A guard panel keeps people away from a machine table that slides past behind it. It is carried by two upright stainless tubes, 42 mm in diameter and 750 mm apart, that end 1000 mm above the floor and touch its inner face. It has to cover at least 600 to 1000 mm above the floor, from 600 mm before the first tube to 150 mm past the second. Someone may push with 200 N at the free end. Nothing may stick into the table's side beyond the tubes. Indoors, 20 a year.

The long overhang past the first tube decides the section. A flat 2 mm sheet would flap there, so all four edges are folded 30 mm outward, away from the table. The folds stiffen the panel and leave a flat inner face to weld to the tubes. Their cut edges face the walkway, so they must be deburred before painting.

The panel is 1600 × 470 mm, which allows 650 mm of overhang at one end and 200 mm at the other. A 200 N push at the long end bends it with 130 N·m. Sheet and folds together have a section modulus of about 1100 mm³, so the stress is near 120 MPa, below the yield of 304. I would still try the welds at the tubes by hand, since the sheet is thin there.

Stainless matches the tubes, so the same TIG weld joins them. The panel is laser-cut, folded, and painted after welding.

The part in build123d (millimetres):

```python
"""Rear panel. The middle of its inner face is the origin, 795 mm above the floor; y is up, z points away from the table, and the first tube stands at x = 150, the second at x = -600."""

import functools
from build123d import *

X = Vector(1, 0, 0)
Z = Vector(0, 0, 1)
PANEL = (1600, 470, 30)
COVER_SHEET = 2
STAINLESS = "stainless steel 304"
PIECES = {}


def piece(name, material=None, finish=None, **facts):
    """Enters a piece in the bill of materials, and builds it once."""
    def enter(build):
        made = {} if "bought" in facts else {"folder": name.lower().replace(" ", "_")}
        PIECES[name] = {**made, **{k: v for k, v in (("material", material), ("finish", finish)) if v}, **facts}

        @functools.cache
        @functools.wraps(build)
        def make():
            part = build()
            part.label = name
            return part
        return make
    return enter


def outline(*points, mode=Mode.ADD):
    Polygon(*points, align=None, mode=mode)


def folded(corners, t, flanges, r=None):
    """Sheet on z = 0 to t inside anticlockwise corners. flanges: {edge: [(angle, straight), ...]}; a positive angle folds up, and a third size is that bend's own radius."""
    with BuildSketch() as base:
        outline(*corners)
    extrude(base.sketch, t, dir=Z)
    for edge, legs in flanges.items():
        start, end = Vector(corners[edge]), Vector(corners[(edge + 1) % len(corners)])
        along = (end - start).normalized()
        with BuildSketch(Plane(origin=start, x_dir=along.cross(Z), z_dir=-along)) as section:
            with BuildLine():
                tips = []
                for skin in (0, t):
                    point, way = Vector(0, skin), X
                    for angle, straight, *radius in legs:
                        arc = JernArc(point, way, [*radius, r or t][0] + (t - skin if angle > 0 else skin), angle)
                        way = way.rotate(Axis.Z, angle)
                        point = Line(arc @ 1, arc @ 1 + way * straight) @ 1
                    tips.append(point)
                Line(*tips)
                Line((0, 0), (0, t))
            make_face()
        extrude(section.sketch, (end - start).length, dir=along)


BOTTOM, RIGHT, TOP, LEFT = range(4)


def pan(size, t, sides=(BOTTOM, RIGHT, TOP, LEFT), returns=(), lip=0):
    """A sheet of outside sizes (wide, high, deep) about the origin, with flanges toward +z, and lips that turn in."""
    w, h, depth = size
    y0, x1, y1, x0 = [way * (half - 2 * t * (side in sides)) for side, way, half in zip(range(4), (-1, 1, 1, -1), (h / 2, w / 2, h / 2, w / 2))]
    folded([(x0, y0), (x1, y0), (x1, y1), (x0, y1)], t,
           {side: [(90, depth - 4 * t), (90, lip - 2 * t)] if side in returns else [(90, depth - 2 * t)] for side in sides})


@piece("Rear panel", STAINLESS, "#949498 paint")
def make_rear_panel():
    with BuildPart() as part:
        pan(PANEL, COVER_SHEET)
    return part.part


result = make_rear_panel()
```
